- An upright behind an extinguisher's plastic stand. It carries the servo, crank and claw that squeeze the lever.
- Datum: robot centreline (x, right positive), stand's back face (y, rearward), deck top (z).
- Servo: axis at y 31, z 273; mounting face at x -33.4; body 30 × 65 mm and holes 18 × 75 mm, both centred 16 mm below the axis.
- Two cross bars, from x -33.4 to 38.0, at y 23: a claw guide at z 338 and a spring anchor at z 153.
- Saddle screws at x 3 and 24, z 167 and 258; camera post screws at x 25, z 319 and 351; deck threads at x -1, y 16 and 29.
- These screws and the bars' are M4; the servo's are M3, in clinch nuts pressed into the sheet.
- The crank pulls up to 340 N at x 0. A key must reach its screws from the right.
- Leads run down it. Dry room, powder dust. 5 a year.

The crank pulls 35 mm from the middle of the sheet that holds the servo: 340 N × 35 mm is 12 N m of bending. A flat bracket would twist, so the part is a channel with a flange on each side, tied together by the two bars.

It is 3.04 mm 5052-H32, laser-cut and bent with a 4 mm inside radius. Stiffness grows with the cube of thickness, so 1.9 mm sheet would bend four times as far.

The left flange is 23 mm deep where little happens, 32 mm at the bars, and 53 mm round the servo, whose body passes through a window. The right flange drops to 19 mm between the bars, which leaves the way open for a key to the crank's screws.

A 24 mm wide foot is bent out onto the deck. The saddle and post screws clamp the web to the stand's back, so the two stiffen each other. Five 36 mm holes lighten the web, and small slots in the flanges take cable ties for the leads.

The part in FreeCAD (millimetres):

```python
"""Spine. A channel up the stand's back, with a foot on the deck and the squeeze unit between its flanges.
Here the stand's back face is y = 88 and the deck's top is z = 147; x = 0 is the robot's centreline."""

import math

import FreeCAD as App
import Part
from FreeCAD import Vector

PLATE = 3.04  # thickness of the sheet
DECK_Z = 147
CLEAR = {2: 2.4, 2.5: 2.9, 3: 3.4, 4: 4.5, 5: 5.5}  # clearance holes
CLINCH = {3: (4.2, 6.3, 1.5), 4: (5.4, 7.9, 2), 5: (6.4, 8.7, 2)}  # shank, body and height of the clinch nuts
STAND_BACK = 88
SADDLE_ZS = (314, 405)
SADDLE_SCREWS = (3, 24)
CRANK_AXIS = (119, 420)
CRANK_T = 6.35
CLAW_T = 6.35
CLAW_PLAY = 0.4
BAR_ATS = [(111, 485), (111, 300)]
SQUEEZE_L = 65
SQUEEZE_W = 30
SQUEEZE_AXIS = 16.5
SQUEEZE_HOLES = (18, 75)
SQUEEZE_HORN_TOP = 23.5
CRANK_X = -CLAW_T / 2 - CLAW_PLAY - CRANK_T  # the crank's left face
SQUEEZE_X = CRANK_X - SQUEEZE_HORN_TOP  # the servo's ears bear here, inside the spine's left flange
SPINE_T, SPINE_BEND = PLATE, 4  # thick sheet, since the crank overhangs the servo's flange; inside radius
SPINE_LEFT, SPINE_RIGHT, SPINE_TOP, SPINE_FLANGE_TOP = SQUEEZE_X - SPINE_T, 41, 522, 496
SPINE_FLANGE, SPINE_RIB, SPINE_BAR_FLANGE = 23, 19, 32  # depth of the left flange, of the right one, and of both at a bar
SPINE_EAR = (141, 355, 452)  # the servo's ear: rear edge, bottom, top
FOOT_X, FOOT_END, FOOT_SCREWS, SPINE_FLANGE_Z = (-13, 11), 126, [(-1, 104), (-1, 117)], DECK_Z + 10
SPINE_EYES, SPINE_EYE_D = (182, 228, 274, 360, 445), 36
TIE_SLOT = (3, 5)
TIE_SLOT_Y = 103
RIB_SLOT_Y = 112
LOOM_TIES = (282, 318)
LEAD_TIE = 240
POST_LEG_X = (17, 33)
POST_SCREWS = (498, 466)
SIDES = (-1, 1)
X, Y, Z = Vector(1, 0, 0), Vector(0, 1, 0), Vector(0, 0, 1)


def rods(starts, way, d, length):
    return [Part.makeCylinder(d / 2, length, Vector(*p), way) for p in starts]


def outline(corners, origin, u_way, v_way):
    """A face through ((u, v), radius) corners."""
    points = [origin + u_way * u + v_way * v for (u, v), _ in corners]
    ends, arcs = [], []
    for i, (_, radius) in enumerate(corners):
        point = points[i]
        if not radius:
            ends.append((point, point))
            arcs.append(None)
            continue
        back = (points[i - 1] - point).normalize()
        ahead = (points[(i + 1) % len(points)] - point).normalize()
        half = back.getAngle(ahead) / 2
        reach = radius / math.tan(half)
        start, end = point + back * reach, point + ahead * reach
        middle = point + (back + ahead).normalize() * (radius / math.sin(half) - radius)
        ends.append((start, end))
        arcs.append(Part.Arc(start, middle, end).toShape())
    edges = []
    for i, arc in enumerate(arcs):
        if arc:
            edges.append(arc)
        start, end = ends[i][1], ends[(i + 1) % len(ends)][0]
        if (end - start).Length > 1e-6:  # a bend may take up the whole side
            edges.append(Part.LineSegment(start, end).toShape())
    return Part.Face(Part.Wire(edges))


def grid(centre, pitch):
    return [(centre[0] + i * pitch[0] / 2, centre[1] + j * pitch[1] / 2) for i in SIDES for j in SIDES]


def fold(corner, ways, leg, t, radius, origin, u_way, v_way):
    """Section of a square bend and its leg: the outside corner, then the signs of the ways into the sheet and along the leg."""
    (u, v), (a, b), reach = corner, ways, radius + t
    return outline([((u + a * reach, v), 0), ((u, v), reach), ((u, v + b * leg), 0), ((u + a * t, v + b * leg), 0),
                    ((u + a * t, v + b * t), radius), ((u + a * reach, v + b * t), 0)], origin, u_way, v_way)


def window(x, centre, size):
    """A cutter for a rectangular opening in a flange whose left face is at x."""
    (y, z), (width, height) = centre, size
    return Part.makeBox(SPINE_T, width, height, Vector(x, y - width / 2, z - height / 2))


SADDLE_HOLES = [(x, z) for z in SADDLE_ZS for x in SADDLE_SCREWS]
POST_HOLES = [(sum(POST_LEG_X) / 2, z) for z in POST_SCREWS]
SQUEEZE_MID = SQUEEZE_AXIS - SQUEEZE_L / 2  # the middle of the servo's case, from the crank's axis
SQUEEZE_EAR_HOLES = grid((0, SQUEEZE_MID), SQUEEZE_HOLES)


def spine_flange(edge, x):
    """The left flange, from this y rearward, with its left face at x; it carries the squeeze servo."""
    back, low, high = SPINE_EAR
    slim, deep = STAND_BACK + SPINE_FLANGE, STAND_BACK + SPINE_BAR_FLANGE
    (_, guide), (_, anchor) = BAR_ATS
    flange = outline([((edge, SPINE_FLANGE_Z), 0), ((slim, SPINE_FLANGE_Z), 3), ((slim, anchor - 40), 10), ((deep, anchor - 10), 10), ((deep, low - 25), 10), ((back, low), 10),
                      ((back, high), 10), ((deep, guide - 10), 10), ((deep, SPINE_FLANGE_TOP), 5), ((edge, SPINE_FLANGE_TOP), 0)], X * x, Y, Z).extrude(X * SPINE_T)
    y, z = CRANK_AXIS
    cutters = [window(x, (y, z + SQUEEZE_MID), (SQUEEZE_W + 0.6, SQUEEZE_L + 0.4)),
               window(x, (y, z + SQUEEZE_AXIS - SQUEEZE_L), (7, 8))]  # for its lead
    cutters += rods([(x, y + i, z + j) for i, j in SQUEEZE_EAR_HOLES], X, CLINCH[3][0], SPINE_T)
    cutters += rods([(x, *p) for p in BAR_ATS], X, CLEAR[4], SPINE_T)
    cutters.append(window(x, (TIE_SLOT_Y, LEAD_TIE), TIE_SLOT))
    return flange.cut(cutters)


def spine_rib(edge, x):
    """The right flange likewise; it is cut back where a driver reaches the crank's screws."""
    slim, deep = STAND_BACK + SPINE_RIB, STAND_BACK + SPINE_BAR_FLANGE
    (_, guide), (_, anchor) = BAR_ATS
    rib = outline([((edge, SPINE_FLANGE_Z), 0), ((slim, SPINE_FLANGE_Z), 3), ((slim, anchor - 45), 10), ((deep, anchor - 26), 5), ((deep, anchor + 26), 5),
                   ((slim, anchor + 45), 10), ((slim, guide - 30), 10), ((deep, guide - 10), 10), ((deep, SPINE_FLANGE_TOP), 5), ((edge, SPINE_FLANGE_TOP), 0)], X * x, Y, Z).extrude(X * SPINE_T)
    cutters = rods([(x, *p) for p in BAR_ATS], X, CLEAR[4], SPINE_T)
    cutters += [window(x, (RIB_SLOT_Y, z), TIE_SLOT) for z in LOOM_TIES]
    return rib.cut(cutters)


SPINE_WEB = SQUEEZE_X + SPINE_BEND, SPINE_RIGHT - SPINE_T - SPINE_BEND
SPINE_FOOT_Z = DECK_Z + SPINE_T + SPINE_BEND


def spine_web():
    """The spine's web, on the stand's back."""
    left, right = SPINE_WEB
    web = outline([((left, SPINE_FOOT_Z), 0), ((right, SPINE_FOOT_Z), 0), ((right, SPINE_TOP), 4), ((left, SPINE_TOP), 4)],
                  Y * STAND_BACK, X, Z).extrude(Y * SPINE_T)
    cutters = rods([(x, STAND_BACK, z) for x, z in SADDLE_HOLES + POST_HOLES], Y, CLEAR[4], SPINE_T)
    cutters += rods([((left + right) / 2, STAND_BACK, z) for z in SPINE_EYES], Y, SPINE_EYE_D, SPINE_T)
    return web.cut(cutters)


reach = SPINE_T + SPINE_BEND
parts = []
for x, way in ((SPINE_LEFT, 1), (SPINE_RIGHT, -1)):
    bend = fold((x, STAND_BACK), (way, 1), reach + 1, SPINE_T, SPINE_BEND, Z * SPINE_FLANGE_Z, X, Y)
    parts.append(bend.extrude(Z * (SPINE_FLANGE_TOP - SPINE_FLANGE_Z)))
parts.append(spine_flange(STAND_BACK + reach + 1, SPINE_LEFT))
parts.append(spine_rib(STAND_BACK + reach + 1, SPINE_RIGHT - SPINE_T))

foot = fold((DECK_Z, STAND_BACK), (1, 1), FOOT_END - STAND_BACK, SPINE_T, SPINE_BEND, X * FOOT_X[0], Z, Y).extrude(X * (FOOT_X[1] - FOOT_X[0]))
parts.append(foot.cut(rods([(*p, DECK_Z) for p in FOOT_SCREWS], Z, CLEAR[4], SPINE_T)))

result = spine_web().multiFuse(parts).removeSplitter()
Part.show(result)
```
